This is the third gear of a micro servo's train, a 32-tooth wheel and a 7-tooth pinion in one. Datum: underside of the wheel, on its axis, z up.

It runs free on a fixed 1.2 mm steel pin, between a gear below at z -0.05 and the cover's boss at z 5.95.

Both mates lie 6.0 mm away on the same side:

- Driver: 8 teeth, module 0.3, 22.5°, 3.18 mm over the tips, teeth 0.55 mm thick on the pitch circle, z -0.25 to 1.95. Its own 9.85 mm wheel lies below z -0.25.
- Driven wheel: 23 teeth, module 0.4, 25°, 9.72 mm over the tips, teeth 0.52 mm thick on the pitch circle, z 2.15 to 5.85.

The case leaves 5.2 mm of radius round the wheel. At stall the driven wheel takes 34 N at its pitch circle; steady work is a third of that, at up to 275 rpm. Greased, 0 to 55 °C. Yearly need: 1,000,000.

The small pinion decides this gear, because 34 N comes on one or two of its seven teeth. I mould the gear in PEEK, which runs well on greased steel and keeps its size in damp air. It needs an easy-flowing grade, because the wall between the bore and the pinion's roots is under 0.5 mm, and a mould at about 180 °C. PEEK is dear, but the gear weighs only 0.19 g.

The pinion's teeth are 0.70 mm thick on the pitch circle against the mate's 0.52 mm, so that both are about equally strong. It stands over the mate's whole 3.7 mm face. My estimate is 57 MPa at the root at stall. Acetal yields at about 65 MPa at 23 °C, but at only about 45 MPa at 55 °C, where a stall overloads such teeth by about a quarter. PEEK still yields at about 80 MPa in that heat, 1.4 times my estimate. Even so, stall can only be short and has to be tested. The driven wheel is no stronger, so I ask its designer to mould it in PEEK too, with the same teeth. Each root is one full arc, which keeps the notch mild.

The wheel carries less, about 10 N at its pitch circle, and 1.9 mm of face is enough. It is 10.0 mm over the tips, 0.2 mm clear of the case.

The bore is 1.25 mm for 0.05 mm of play and runs the full 5.85 mm, which keeps the gear from tipping. The gate lies in a 0.15 mm recess in the underside, so its stub can't rub on the driver's wheel, which it passes over.

The model, in CadQuery:

```python
"""Gear C, moulded in PEEK."""

import math
import cadquery as cq


class Mesh:
    def __init__(self, module, pinion, wheel, angle, thickness, pinion_addendum, wheel_addendum, clearance, backlash):
        self.module = module
        self.pinion = pinion
        self.wheel = wheel
        self.angle = angle
        self.thickness = thickness
        self.pinion_addendum = pinion_addendum
        self.wheel_addendum = wheel_addendum
        self.clearance = clearance
        self.backlash = backlash


DECK_Z = 16  # the deck under the gears; all heights named _Z count from the servo's base
MESH_C = Mesh(0.3, 8, 32, 22.5, 1.9, 1.3, 0.65, 0.2, 0.12)
MESH_OUT = Mesh(0.4, 7, 23, 25, 1.8, 1.15, 0.65, 0.15, 0.08)
BORE_PLAY = 0.05
BORE_LEAD = 0.3
FLOAT = 0.05  # at each thrust face
WHEEL_GAP = 0.25  # between one wheel and the next above it
GEAR_GATE_R = 2.8  # the gate lies sunk in the wheel's underside
GEAR_GATE_SEAT = (1.1, 0.15)
THRUST_H = 0.1
A_FACE, B_FACE, C_FACE, OUT_FACE = 0.9, 1, 1.9, 3.7
A_Z = DECK_Z + THRUST_H + FLOAT
B_Z = A_Z + A_FACE + WHEEL_GAP
C_Z = B_Z + B_FACE + WHEEL_GAP
OUT_Z = C_Z + C_FACE + WHEEL_GAP
C_LENGTH = OUT_Z + OUT_FACE - C_Z
PIN_D = 1.2


def polar(radius, degrees):
    return (radius * math.cos(math.radians(degrees)), radius * math.sin(math.radians(degrees)))


def gear_outline(mesh, teeth, thickness, addendum, dedendum, first):
    """Involute spur teeth; each root is one arc, tangent to both flanks. The middle of one tooth lies at the angle first."""
    alpha = math.radians(mesh.angle)
    pitch_r = mesh.module * teeth / 2
    base_r = pitch_r * math.cos(alpha)
    tip_r, root_r = pitch_r + mesh.module * addendum, pitch_r - mesh.module * dedendum
    step = 360 / teeth

    def roll(radius):
        return math.acos(min(base_r / radius, 1))

    def half_angle(radius):
        return math.degrees((thickness - mesh.backlash / 2) / teeth + (math.tan(alpha) - alpha) - (math.tan(roll(radius)) - roll(radius)))

    def arc_bottom(radius):
        """How deep an arc reaches that leaves the flanks at that radius."""
        gap = math.radians(step / 2 - half_angle(radius))
        return radius * (math.cos(gap) - math.sin(gap) * math.tan(math.pi / 4 - (roll(radius) + gap) / 2))

    foot_r = min((root_r + mesh.module * k / 500 for k in range(500)), key=lambda r: abs(arc_bottom(r) - root_r))
    radii = [foot_r + (tip_r - foot_r) * (k / 5) ** 1.5 for k in range(6)]
    foot, tip = half_angle(foot_r), half_angle(tip_r)
    outline = cq.Workplane("XY").moveTo(*polar(foot_r, first - foot))
    for k in range(teeth):
        middle = first + k * step
        outline = (
            outline.spline([polar(r, middle - half_angle(r)) for r in radii[1:]], includeCurrent=True)
            .threePointArc(polar(tip_r, middle), polar(tip_r, middle + tip))
            .spline([polar(r, middle + half_angle(r)) for r in radii[-2::-1]], includeCurrent=True)
            .threePointArc(polar(root_r, middle + step / 2), polar(foot_r, middle + step - foot))
        )
    return outline.close()


def pinion_outline(mesh, toward):
    """A tooth points at its wheel."""
    return gear_outline(mesh, mesh.pinion, mesh.thickness, mesh.pinion_addendum, mesh.wheel_addendum + mesh.clearance, toward)


def wheel_outline(mesh, toward):
    """A gap faces its pinion."""
    return gear_outline(mesh, mesh.wheel, math.pi - mesh.thickness, mesh.wheel_addendum, mesh.pinion_addendum + mesh.clearance, toward + 180 / mesh.wheel)


def bore(diameter, length, size):
    """A hole that runs up from the origin, with a chamfered mouth."""
    wide, narrow = diameter / 2 + size / 2, diameter / 2
    return (
        cq.Workplane("XZ")
        .polyline([(0, 0), (wide, 0), (narrow, size), (narrow, length), (0, length)])
        .close()
        .revolve(360, (0, 0, 0), (0, 1, 0))
    )


driven = MESH_C
face = C_FACE
driving = MESH_OUT
length = C_LENGTH
axle_d = PIN_D
toward_pinion = 0
toward_wheel = 0

wheel = wheel_outline(driven, toward_pinion).extrude(face)
pinion = pinion_outline(driving, toward_wheel).extrude(length - face).translate((0, 0, face))
gate_seat = cq.Workplane("XY").moveTo(0, GEAR_GATE_R).circle(GEAR_GATE_SEAT[0] / 2).extrude(GEAR_GATE_SEAT[1])

result = wheel.union(pinion).cut(bore(axle_d + BORE_PLAY, length, BORE_LEAD)).cut(gate_seat)
```
